- Fixed end stop for the shoulder of a robot arm that swings through 255°. The arm must be caught 2 to 5° past either end.
- Datum: the joint's axis and the front of the reducer's fixed flange.
- The flange is 222 mm across, with twelve M8 screws on a 206 mm circle. A round nose of 190 mm stands in front of it.
- The arm's cast aluminium lug has parallel sides and is about 35 mm wide where it would strike. It sweeps from 97 to 117 mm radius and comes no nearer to the flange than 10 mm. The middle of the sector that it leaves free lies on one of the screws.
- The arm's hub, 176 mm across, turns 20 mm in front of the flange.
- Worst push: the motor drives into the stop with 1,960 N m. The arm can also run in at 200° a second, with at least 19 kg m² about the joint when it is stretched out. The motor's rotor, about 0.0015 kg m², then turns 121 times as fast as the joint.
- 30 a year.

The flange already has strong screws in the right place, so the stop is an arc that lies under three of them. It needs no feature in the casting behind the flange.

The lug takes about 21° of the circle. 360 − 255 − 21 leaves 84°, and an arc of 76° catches the arm about 4° past each end. It holds three 9 mm holes at 30° spacing.

The inner radius of 96 mm clears the nose by 1 mm. The outer one, 118 mm, covers the lug's full sweep. At 20 mm thick the arc overlaps the lug by 10 mm. It ends level with the hub's face and clears the hub's rim by about 8 mm.

The lug's sides are not radial, so it first meets the arc near the inner edge, with 1,960 / 0.098 = 20 kN. How far that dents the aluminium is to be tested. Evenly shared, that is 7 kN sideways on each longer M8 screw. But it strikes the arc's end and turns the arc as well, so the nearest screw sees about 12 kN, or 240 MPa in its 8 mm shank. A class 8.8 screw bears that.

All this is for the push. At 200° a second the stretched arm brings at least 115 J and the motor's rotor about 130 J more, and 20 kN would need about 12 mm to take that up. Lug and screws do not give that much at 20 kN, so a run-in at speed loads them well beyond it. The stop as drawn is not shown to hold that: it must pass a run-in at full speed, with the torch on, before any arm relies on it.
 Cut from plate and drilled, with 2 mm corner radii so that no sharp edge bites.

The model, in CadQuery:

```python
"""J2 stop."""

import math
import cadquery as cq

CLEAR = {3: 3.4, 4: 4.5, 5: 5.5, 6: 6.6, 8: 9, 10: 11, 12: 13.5, 16: 17.5, 20: 22}
circle, screw, count = 206, 8, 12
inner, outer, thick, middle, span = 96, 118, 20, 105, 76


def polar(radius, angle):
    a = math.radians(angle)
    return (radius * math.cos(a), radius * math.sin(a))


def circle_of(diameter, count, start=None):
    """A bolt circle; it straddles +x unless a start angle is given."""
    first = 180 / count if start is None else start
    return [polar(diameter / 2, first + 360 * k / count) for k in range(count)]


def stop_holes():
    """The case screws that pass through the stop arc, with the arc's middle on +x."""
    holes = circle_of(circle, count, 180 / count + middle)
    return [(x, y) for x, y in holes if abs(math.degrees(math.atan2(y, x))) < span / 2]


result = (
    cq.Workplane("XY")
    .moveTo(*polar(inner, -span / 2))
    .lineTo(*polar(outer, -span / 2))
    .threePointArc((outer, 0), polar(outer, span / 2))
    .lineTo(*polar(inner, span / 2))
    .threePointArc((inner, 0), polar(inner, -span / 2))
    .close()
    .extrude(thick)
    .edges("|Z")
    .fillet(2)
    .faces(">Z")
    .workplane(origin=(0, 0, thick))
    .pushPoints(stop_holes())
    .hole(CLEAR[screw])
)
```
